The datum is the mid-plane of a flat valve body whose walls are 22 mm apart.
- Carries one guide roller of a sliding carriage, and keeps the carriage central between the walls.
- Carriage: an 8 mm thick plate on the mid-plane with a 5 mm hole, 82.25 mm from the body's centre line.
- Roller: stainless, 15 mm diameter, 5 mm wide, 6 mm bore, on the front side of the plate.
- Rear wall: a rubber seal lands there up to 79.75 mm from the centre line. The axle must not touch that track.
- Roller load: 260 N in work, and about 3.4 kN if the carriage jams. It may then bend but not break off.
- Dry, in ultra-high vacuum, baked at 250 °C.
- 2,400 a year.

One turned bronze piece does both jobs. CuAl10 runs dry against the roller's bore and against the stainless walls.

It is 21.2 mm long, so each end has 0.4 mm to its wall and slides there when the carriage leans. At the front, a 9 mm button keeps the roller on its 5.95 mm journal with 0.3 mm of end play. At the rear there is only the 5.03 mm shank, with a 0.8 mm chamfer. Its flat end starts about 80.5 mm from the centre line, clear of the seal's track.

The shank is pressed into the plate, and a locking ring in a groove behind the plate secures it. The load acts 2.6 mm from the plate's face: 260 × 2.6/12.5 = 54 MPa in work. A jam bends the axle: with the whole section yielding, it sees 3,400 × 2.6/21.2 = 417 MPa, below the roughly 600 MPa at which this bronze breaks.

The part in build123d (millimetres):

```python
"""Roller axle. Its roller runs on a side strip; its ends slide between the walls, outside the seal's track."""

from build123d import *

RUNNING = 0.05
PIN_TIGHT = 0.03
BODY_T = 28
WALL_T = 3
ROOM_T = BODY_T - 2 * WALL_T
CARRIAGE_T = 8
WALL_PLAY = 0.4
ROLLER_BORE, SHANK_D, SHANK_GROOVE, BUTTON_D, BUTTON_T = 6, 5, 4, 9, 1.3
RING_T = 0.7
AXLE_RING_Y = CARRIAGE_T / 2 + 0.3
UP = (Align.CENTER, Align.CENTER, Align.MIN)


def turned(*profile):
    """A solid of revolution about Z from (radius, z) corners."""
    with BuildPart(mode=Mode.PRIVATE) as piece:
        with BuildSketch(Plane.XZ):
            Polygon(*profile, align=None)
        revolve(axis=Axis.Z)
    return piece.part


def relief(root, width):
    """The room of a groove round the shank, down from z = 0."""
    return turned((root / 2, 0), (root / 2, -width), (root, -width), (root, 0))


half = ROOM_T / 2 - WALL_PLAY
with BuildPart() as axle:
    Cylinder((SHANK_D + PIN_TIGHT) / 2, 2 * half)
    with Locations((0, 0, -half)):
        Cylinder((ROLLER_BORE - RUNNING) / 2, half - CARRIAGE_T / 2, align=UP)
        Cylinder(BUTTON_D / 2, BUTTON_T, align=UP)
    rims = axle.edges().filter_by(GeomType.CIRCLE).sort_by(Axis.Z)
    chamfer([rims[0], rims[-1]], 0.8)
    with Locations((0, 0, AXLE_RING_Y + RING_T + 0.025)):  # groove to DIN 6799
        add(relief(SHANK_GROOVE, RING_T + 0.05), mode=Mode.SUBTRACT)

result = axle.part
```
